Datum: the tool shaft's axis; distances run back toward the elbow.

- Carries the ball screw nut and lift motor of a robot arm. 1,000 a year.
- Nut ring from below: 56 mm across, six M4 screws on 64 mm.
- Four pillars, 163 mm back at ±50 and 56 mm back at ±44: spigots 8.9 mm across, 3 mm long, M5 screws.
- A lower nut is already fixed. The shaft must be able to align this one before tightening.
- Lift motor 124 mm back: 60 mm square, standing up through the deck from a plate beneath. Plate screws, M4, lie 20 mm before and behind its axis at ±41; it shifts ±2 mm for belt tension. An M4 screw in the plate draws the belt taut by pushing on the deck's rear edge, 171 mm back and 35 mm to one side.
- Two M4 cover posts, 67 mm back at ±30.
- Four screws below, 78 and 124 mm back at ±41, must stay reachable.
- Load: 343 N along the shaft.

A flat part with many openings is laser-cut from 6061 plate. The nut's bore and pillar seats are then milled in one set-up.

The nut overhangs the front pillars by 56 mm, so 343 N bends the deck with 19 N m there. The most stressed section lies beside the motor window, at the front slots: about 11 N m on two strips totalling 37 mm by 9.53 mm, or 20 MPa. The plate is chosen thick to keep the nut steady.

The pillar seats are 9.5 mm over 8.9 mm spigots, and the M5 screws have 5.5 mm holes. The deck can therefore move 0.25 mm each way while the shaft finds its line, and then friction holds it.

The window is 68 x 63 mm, 4 mm clear of the motor before and behind, enough for its shift. Four slots give the ±2 mm, and four 7 mm holes let a key reach the screws below.

The part in CadQuery (millimetres):

```python
"""Nut deck. Origin on the elbow's axis, at the deck's underside; the tool shaft's axis is at x = 275, and back is toward -x."""

import math
import cadquery as cq

OUTER_LENGTH = 275
LEAD_IN = 0.5  # chamfer of seats and spigots
CLEAR = {4: 4.5, 5: 5.5}
ROOF_SCREW = (208, 30)
BELT_PITCH = 3
LIFT_BELT = (40, 60, 133)  # teeth: small pulley, large pulley, belt
SECOND_BELT = (18, 72, 100)
NUT_RING_D = 56
NUT_RING_CIRCLE = 64
NUT_SCREWS = 6
PILLARS = ((112, 50), (219, 44))
PILLAR_SPIGOT = 9
PILLAR_SINK = 3
PILLAR_SCREW = 5
DECK_THICK = 9.53
DECK_BACK = 104
DECK_NOSE_R = 38
DECK_WINDOW = (68, 63, 7)
KEY_HOLE = 7
DECK_FLOAT = 0.5  # play of the deck on its pillars: the tool shaft lines the two nuts up before the deck's screws are tightened
SLOT_TRAVEL = 4
LIFT_PLATE_SLOTS = (20, 41)
FRAME_SCREW_Y = 41


def polar(radius, degrees, centre=(0, 0)):
    return (centre[0] + radius * math.cos(math.radians(degrees)), centre[1] + radius * math.sin(math.radians(degrees)))


def both_sides(half):
    """Points on the +y side, then their mirror images on the way back."""
    return [*half, *[(x, -y) for x, y in reversed(half)]]


def rounded(length, width, radius, at=((0, 0),)):
    return cq.Sketch().push(at).rect(length, width).reset().vertices().fillet(radius).reset()


def pitch_radius(teeth):
    return teeth * BELT_PITCH / (2 * math.pi)


def centres(small_teeth, large_teeth, belt_teeth):
    """The distance at which a belt is taut on its two pulleys."""
    small, large = pitch_radius(small_teeth), pitch_radius(large_teeth)
    straight = (belt_teeth * BELT_PITCH - math.pi * (small + large)) / 4
    return straight + math.sqrt(straight**2 - (large - small) ** 2 / 2)


IDLER_X = OUTER_LENGTH - centres(*SECOND_BELT)
LIFT_X = OUTER_LENGTH - centres(*LIFT_BELT)
FRAME_SCREWS = both_sides([(IDLER_X, FRAME_SCREW_Y), (LIFT_X, FRAME_SCREW_Y)])
PLATE_SCREWS = both_sides([(-LIFT_PLATE_SLOTS[0], LIFT_PLATE_SLOTS[1]), LIFT_PLATE_SLOTS])

(_, rear), (front_x, front) = PILLARS
touch = polar(DECK_NOSE_R, 72, (OUTER_LENGTH, 0))

# plan
deck = (
    cq.Workplane("XY")
    .moveTo(*touch)
    .lineTo(front_x + 8, front + 8)
    .lineTo(DECK_BACK, rear + 8)
    .lineTo(DECK_BACK, -rear - 8)
    .lineTo(front_x + 8, -front - 8)
    .lineTo(touch[0], -touch[1])
    .threePointArc((OUTER_LENGTH + DECK_NOSE_R, 0), touch)
    .close()
    .extrude(DECK_THICK)
    .edges("|Z")
    .filter(lambda e: e.Center().x < OUTER_LENGTH)
    .fillet(6)
)

# nut seat, pillar seats and pillar holes, with a lead-in at the underside
deck = (
    deck.faces("<Z")
    .workplane(origin=(OUTER_LENGTH, 0, 0))
    .hole(NUT_RING_D)
    .faces("<Z")
    .workplane(origin=(0, 0, 0))
    .pushPoints(both_sides(PILLARS))
    .cboreHole(CLEAR[PILLAR_SCREW], PILLAR_SPIGOT + DECK_FLOAT, PILLAR_SINK + 0.5)
    .faces("<Z")
    .edges("%CIRCLE")
    .filter(lambda e: e.IsClosed())
    .chamfer(LEAD_IN)
)

# nut threads
deck = (
    deck.faces("<Z")
    .workplane(origin=(OUTER_LENGTH, 0, 0))
    .polarArray(NUT_RING_CIRCLE / 2, 0, 360, NUT_SCREWS)
    .hole(4)
)

# post threads, and key holes
deck = (
    deck.faces("<Z")
    .workplane(origin=(0, 0, 0))
    .pushPoints(both_sides([ROOF_SCREW]))
    .hole(4)
    .faces("<Z")
    .workplane(origin=(0, 0, 0))
    .pushPoints(FRAME_SCREWS)  # the four screws below the deck are reached through these
    .hole(KEY_HOLE)
)

# window and plate slots
deck = (
    deck.faces("<Z")
    .workplane(origin=(LIFT_X, 0, 0))
    .placeSketch(rounded(*DECK_WINDOW))
    .cutThruAll()
    .faces("<Z")
    .workplane(origin=(LIFT_X, 0, 0))
    .placeSketch(rounded(CLEAR[4] + SLOT_TRAVEL, CLEAR[4], 2.2, PLATE_SCREWS))
    .cutThruAll()
)

result = deck
```
